A two-part clamp ring holds a sifter's frames together, and its halves swing on a hinge. One half carries a 10 mm thick tongue. The other needs a matching ear above and below it, which is the part wanted here: 6 per machine, 720 a year.

Measure from the ring's centre and mid-plane. The half is a V of 3 mm stainless angle, with its point outward at radius 405.4 mm and flanks at 45 degrees. It starts 0.5 degrees from the hinge line. The pin is 8 mm, at radius 424 mm on that line, with a 20 mm long shoulder across both ears and the tongue.

When the ring is tight the pin carries up to 2.5 kN along the ring, shared by the two ears. The V is thin, and must not be bent or torn at the hinge. The ring is washed often and handled with bare hands.

The pull is 1.25 kN per ear, and it acts well outside the V, so it tries to peel the ear off. The shape deals with that.

I laser-cut the ear from 4 mm stainless 304, tumble it, weld it on and polish it. Two ears and the tongue, with 0.5 mm of play on each side, take 19 of the pin's 20 mm.

The eye has a 12 mm radius round an 8.25 mm hole. Its net section is 15.75 x 4 = 63 mm², so it sees about 20 MPa.

The foot follows the V's curve from 0.7 to 4 degrees. Its inner edge touches the sloping flank 5.5 mm from the mid-plane, and the wedge that opens behind it takes the weld.

From the foot an 8 mm high rib runs on round the ring to 19 degrees, about 110 mm further. It spreads the pull and the peeling moment along the V, instead of leaving them at one short weld. Its end is round, with no corner for hands to catch.

The part in CadQuery (millimetres):

```python
"""Hinge ear. The origin is on the ring's axis, with the pin on +x; z = 0 is the middle of the ear's thickness, 7.5 mm above or below the ring's mid-plane."""

from math import acos, atan2, cos, degrees, radians, sin, sqrt
import cadquery as cq


def polar(r, bearing):
    """Bearings round the ring run anticlockwise from +x, the hinge line."""
    return cq.Vector(r * cos(radians(bearing)), r * sin(radians(bearing)), 0)


FRAME_R = 375
JOINT = 7.5
FLANGE_W, FLANGE_T, FLANGE_EDGE = 20, 3, 1
V_T = 3
V_R = FRAME_R + FLANGE_W + JOINT / 2 + FLANGE_T - 2 * FLANGE_EDGE + (FLANGE_EDGE + V_T) * sqrt(2)  # flanks on the flanges
EAR_T = 4
HINGE_EAR_Z = 5.5
HINGE_R = 424
HINGE_PIN = 8
PIN_PLAY = 0.25
TAIL_H = 8
HINGE_TAIL = 19


def tangent(point, centre, r, side):
    """Where a line from the point touches a circle."""
    way = point - centre
    return centre + polar(r, degrees(atan2(way.y, way.x) + side * acos(r / way.Length)))


reach = HINGE_R
pin = HINGE_PIN
end_r = 12
z = HINGE_EAR_Z
foot = (0.7, 4)
t = EAR_T
tail = HINGE_TAIL

eye, toe = cq.Vector(reach, 0, 0), cq.Vector(4, 0, 0)
foot_r = V_R - z
a, b = [polar(foot_r, bearing) for bearing in foot]
middle = sum(foot) / 2
end_a = tangent(a + toe, eye, end_r, 1)
end_b = tangent(b + toe, eye, end_r, -1)

ear = (
    cq.Workplane("XY")
    .moveTo(a.x, a.y)
    .lineTo(a.x + toe.x, a.y)
    .lineTo(end_a.x, end_a.y)
    .threePointArc((reach + end_r, 0), (end_b.x, end_b.y))
    .lineTo(b.x + toe.x, b.y)
    .lineTo(b.x, b.y)
    .threePointArc(polar(foot_r, middle), a)
    .close()
    .moveTo(reach, 0)
    .circle((pin + PIN_PLAY) / 2)
    .extrude(t / 2, both=True)
)

# The tail runs on from the middle of the foot to a round end
inner, outer = polar(foot_r, middle), polar(foot_r + TAIL_H, middle)
tip = polar(foot_r + TAIL_H / 2, tail) + polar(TAIL_H / 2, tail + 90)
tail_arm = (
    cq.Workplane("XY")
    .moveTo(inner.x, inner.y)
    .lineTo(outer.x, outer.y)
    .threePointArc(polar(foot_r + TAIL_H, (middle + tail) / 2), polar(foot_r + TAIL_H, tail))
    .threePointArc(tip, polar(foot_r, tail))
    .threePointArc(polar(foot_r, (middle + tail) / 2), inner)
    .close()
    .extrude(t / 2, both=True)
)

result = ear.union(tail_arm)
```
